In a lockout for breaker toggles, one jaw is set by a screw to suit toggles 5 to 12 mm thick. Distances run inward along the screw's axis from the outside of the frame's end wall.

- The gripping face stands 15.3 to 22.3 mm inward, square to the axis, on a plastic toggle 12.6 mm wide, whose top is 4.3 mm above the axis. It must resist being pulled off upward.
- It presses with up to 520 N.
- It carries an M4 left-hand steel stud on the axis, pointing at the wall. The stud has a knurled head, 7 × 1.3 mm, on a 4.6 mm neck, and must never turn or pull out.
- The frame's cheeks are 13.6 mm apart. Slots in them, 2.3 mm wide and centred 6.4 mm below the axis, run from 4.2 to about 16 mm inward; they must stop the jaw from turning. Over all the cheeks measure 19 mm. From the wall to 14 mm inward a floor joins them, 7.55 mm below the axis at its highest.
- Disc springs, 12.5 mm across, and a collar that ends 10.1 mm inward lie behind the jaw.
- 60,000 a year, with no machining after forming.

With no machining allowed, the stud can't be screwed into a tapped hole. I cast the jaw in zinc round the stud's head: the knurl stops it turning, and the zinc behind the head stops it pulling out. The block is 4.8 mm thick from tooth tips to back, which leaves room for the widest toggle in front of the collar and 1.1 mm of zinc between head and tooth roots.

The slots end where the toggle's opening begins, so on thin toggles a short rib would leave them. The ribs therefore run on 5.4 mm behind the jaw's back, on a sole hollowed to pass under the springs. At 5 mm they still reach about 4 mm into the slots. They are 2.1 mm thick, pointed behind to find the slots, and stepped in front to pass under the cheeks at assembly.

Twenty barbed points, 0.9 mm deep, grip the toggle with their steep sides up. Points and ribs lie along the tool's pull. Points and thread are masked from the paint.

CAD program (CadQuery, mm):

```python
"""Screw jaw. About the screw's axis (y), with the tips of the teeth at y = 0. It is cast round the stud's knurled head."""

from math import radians, tan
import cadquery as cq

WIDTH = 19
SLIDE_DRAFT = 0.5
TRACK_DROP = 6.4
TRACK_W = 2.3
CAST_DRAFT, LONG_DRAFT = 2, 1.3
GUIDE_PLAY = 0.2
ROWS, ROW_PITCH, TEETH_TOP, COLUMNS, COLUMN_PITCH = 5, 1.9, 3.4, 4, 3.2  # 20 barbed points a jaw
TOOTH_W, TOOTH_H, TOOTH_DEPTH, TOOTH_TIP, BARB = 1.9, 1.5, 0.9, (0.3, 0.1), 16  # the steep face looks up and digs in under a pull
JAW_W, JAW_HEAD, JAW_TOP, SOLE_TOP = 13.2, 4.8, 5, -3.4
RIB_SPAN, RIB_Y, SOLE_END = 18.2, (2.5, 10.2), 9.8
RIB_LEAD, RIB_LAND, RIB_STEP = 2, 0.6, 4.3  # the ribs are pointed behind, to find their slots, and stepped in front, to pass under the cheeks at assembly
THREAD, PITCH, STUD_L, STUD_SUNK, STUD_HEAD, STUD_NECK = 4, 0.7, 17, 2.8, (7, 1.3), 4.6
DISC_D = 12.5
STUD_BLANK = THREAD - 0.65 * PITCH
RUN_OUT = 1.5 * PITCH


def teeth():
    """The points of one jaw about the screw's axis, with their tips at y = 0, looking along +y."""
    wide, high = TOOTH_TIP
    tip = TOOTH_H - TOOTH_DEPTH * tan(radians(BARB))
    places = [((i - (COLUMNS - 1) / 2) * COLUMN_PITCH, -TOOTH_DEPTH, TEETH_TOP - k * ROW_PITCH - tip) for i in range(COLUMNS) for k in range(ROWS)]
    return (
        cq.Workplane("XY")
        .pushPoints(places)
        .wedge(TOOTH_W, TOOTH_DEPTH, TOOTH_H, (TOOTH_W - wide) / 2, tip - high, (TOOTH_W + wide) / 2, tip, centered=(True, False, False))
    )


def stud_profile(thread):
    """Half section (r, z): the jaw's back is z = 0, the thread points up."""
    r, head, under = thread / 2, STUD_HEAD[0] / 2, STUD_HEAD[1] - STUD_SUNK
    return [(0, -STUD_SUNK), (head - 0.3, -STUD_SUNK), (head, 0.3 - STUD_SUNK), (head, under), (STUD_NECK / 2, under), (STUD_NECK / 2, 0),
            (STUD_BLANK / 2, 0.4), (STUD_BLANK / 2, RUN_OUT), (r, RUN_OUT + 0.2), (r, STUD_L - 0.3), (r - 0.3, STUD_L), (0, STUD_L)]


def make_jaw_stud():
    """The stud in its place in the screw jaw, along +y."""
    return (
        cq.Workplane("XY", origin=(0, JAW_HEAD, 0))
        .polyline(stud_profile(THREAD))
        .close()
        .revolve(360, (0, 0, 0), (0, 1, 0))
    )


def rounded(width, height):
    return cq.Sketch().rect(width, height).vertices().fillet(0.5).reset()


def parting(z, toward):
    """Workplane on the parting face at height z, looking along -y or +y."""
    return cq.Workplane(cq.Plane(origin=(0, JAW_HEAD, z), xDir=(1, 0, 0), normal=(0, toward, 0)))


rib = TRACK_W - GUIDE_PLAY
sole, lowest = -TRACK_DROP - rib / 2 + 0.1, TEETH_TOP - ROWS * ROW_PITCH

jaw = (
    parting((sole + JAW_TOP) / 2, -1)
    .placeSketch(rounded(JAW_W, JAW_TOP - sole))
    .extrude(JAW_HEAD - TOOTH_DEPTH, taper=CAST_DRAFT)
)

# Bevelled foot and teeth
side = (
    cq.Workplane("YZ")
    .polyline([(JAW_HEAD, sole), (JAW_HEAD, JAW_TOP), (TOOTH_DEPTH, JAW_TOP), (TOOTH_DEPTH, lowest), (RIB_Y[0], sole)])
    .close()
    .extrude(WIDTH, both=True)
)
jaw = jaw.intersect(side).union(teeth().rotate((0, 0, 0), (0, 0, 1), 180))

# Sole, which passes under the springs, and the ribs in the cheeks' slots
sole_l = SOLE_END - JAW_HEAD
disc_r = DISC_D / 2 + 0.2
disc_room = cq.Solid.makeCone(
    disc_r, disc_r + sole_l * tan(radians(LONG_DRAFT)), sole_l, cq.Vector(0, JAW_HEAD, 0), cq.Vector(0, 1, 0)
)
jaw = jaw.union(
    parting((sole + SOLE_TOP) / 2, 1)
    .placeSketch(rounded(JAW_W, SOLE_TOP - sole))
    .extrude(sole_l, taper=LONG_DRAFT)
    .cut(cq.Workplane(obj=disc_room))
)

rib_section = rounded(RIB_SPAN, rib).rect(JAW_W - 2, rib, mode="s")
front = parting(-TRACK_DROP, -1).placeSketch(rib_section).extrude(JAW_HEAD - RIB_Y[0], taper=SLIDE_DRAFT)
back = parting(-TRACK_DROP, 1).placeSketch(rib_section).extrude(RIB_Y[1] - JAW_HEAD, taper=SLIDE_DRAFT)
tip = RIB_Y[1]
rib_side = (
    cq.Workplane("YZ", origin=(0, 0, -TRACK_DROP))
    .polyline([(0, -rib), (tip - RIB_LEAD, -rib), (tip, -RIB_LAND / 2), (tip, RIB_LAND / 2), (tip - RIB_LEAD, rib), (JAW_HEAD, rib), (RIB_STEP, 0), (0, -0.2)])
    .close()
    .extrude(WIDTH, both=True)
)
jaw = jaw.union(front.union(back).intersect(rib_side))

jaw = jaw.cut(make_jaw_stud())

result = jaw
```
